Under a mower's engine bed hangs a 5.2 kg generator, 130 mm across, which takes 4 N m at 3600 rpm through a belt from above. With its axis as datum, y rearwards and z up, it is held by four M8 screws on a 100 mm circle, at 45 degrees, round a 30 mm shaft, and must slide 8 mm down to tighten the belt and 17 mm up to fit it. The support is welded to the bed's underside at z = 85, to the bed's front lip at y = -72, and to a deflector below, whose upper face slopes at 45 degrees (y + z = -129) down to z = -76 and runs level to y = 5; we need 200 a year, for work among flying cuttings.

The belt pulls parallel to the support, so one flat plate standing across the shaft is enough: 4.76 mm S235, laser-cut.

Its edge follows all three neighbours. The top lies under the bed, the front against the lip, and the lower edge on the deflector's slope and flat. Welded there, the plate is held at its foot as well as its top, and doesn't swing sideways like a flag. The upper front corner is cut off by 8 mm to clear the bend between bed and lip.

Four upright slots, 9 mm wide, give the M8 screws their 8 mm down and 17 up. A 40 mm slot between them passes the shaft over the same travel. The rear edge stands at y = 55, which leaves about 15 mm of plate beside the rear slots.

CAD program (FreeCAD, mm):

```python
"""Generator hanger. y and z are the machine's, with the generator's axis at (405, 177); x = 0 is the face that the generator sits on."""

import math
import FreeCAD as App
import Part
from FreeCAD import Vector

SKIN_T = 3.04
PLATE_T = 4.76
HOOD = [(-131, 346), (-118, 368), (-46, 333), (36, 409), (168, 409), (292, 295), (292, 58)]  # section of the mower's hood; the deflector starts at its rear wall, y = 292
DEFLECTOR = [(HOOD[6][0], 185), (HOOD[6][0], 157), (351, 98), (410, 98)]
GENERATOR_TAKE_UP = (8, 17)
BED_Z = 267
BED_FRONT = 328
BED_UNDER = BED_Z - PLATE_T
GENERATOR = (405, 177)
GENERATOR_PCD = 100


def polar(r, angle, centre=(0, 0)):
    return centre[0] + r * math.cos(math.radians(angle)), centre[1] + r * math.sin(math.radians(angle))


def plate(*corners):
    """A plate through corners (y, z), or (y, z, radius) where they are rounded."""
    points = [Vector(0, c[0], c[1]) for c in corners]
    solid = Part.Face(Part.makePolygon(points + points[:1])).extrude(Vector(PLATE_T, 0, 0))
    for y, z, radius in (c for c in corners if len(c) == 3):
        middle = Vector(PLATE_T / 2, y, z)
        solid = solid.makeFillet(radius, [e for e in solid.Edges if e.CenterOfMass.distanceToPoint(middle) < 0.001])
    return solid


def take_up_slots(centres, travel, d):
    r = d / 2
    slots = []
    for y, z in centres:
        low, high = z - travel[0], z + travel[1]
        wire = Part.Wire([
            Part.LineSegment(Vector(0, y + r, low), Vector(0, y + r, high)).toShape(),
            Part.Arc(Vector(0, y + r, high), Vector(0, y, high + r), Vector(0, y - r, high)).toShape(),
            Part.LineSegment(Vector(0, y - r, high), Vector(0, y - r, low)).toShape(),
            Part.Arc(Vector(0, y - r, low), Vector(0, y, low - r), Vector(0, y + r, low)).toShape(),
        ])
        slots.append(Part.Face(wire).extrude(Vector(PLATE_T, 0, 0)))
    return slots


GENERATOR_BOLTS = [polar(GENERATOR_PCD / 2, 45 + 90 * k, GENERATOR) for k in range(4)]

front, rear, belly = BED_FRONT + PLATE_T, GENERATOR[0] + 55, DEFLECTOR[-1][1] + SKIN_T
ramp = sum(DEFLECTOR[1]) + SKIN_T * math.sqrt(2)  # y + z on the deflector's 45 degree slope
hanger = plate((front + 8, BED_UNDER), (front, BED_UNDER - 8), (front, ramp - front), (ramp - belly, belly, 6), (DEFLECTOR[-1][0], belly), (rear, belly + 15, 15), (rear, BED_UNDER))
for slot in take_up_slots(GENERATOR_BOLTS, GENERATOR_TAKE_UP, 9) + take_up_slots([GENERATOR], GENERATOR_TAKE_UP, 40):
    hanger = hanger.cut(slot)

result = hanger
Part.show(result)
```
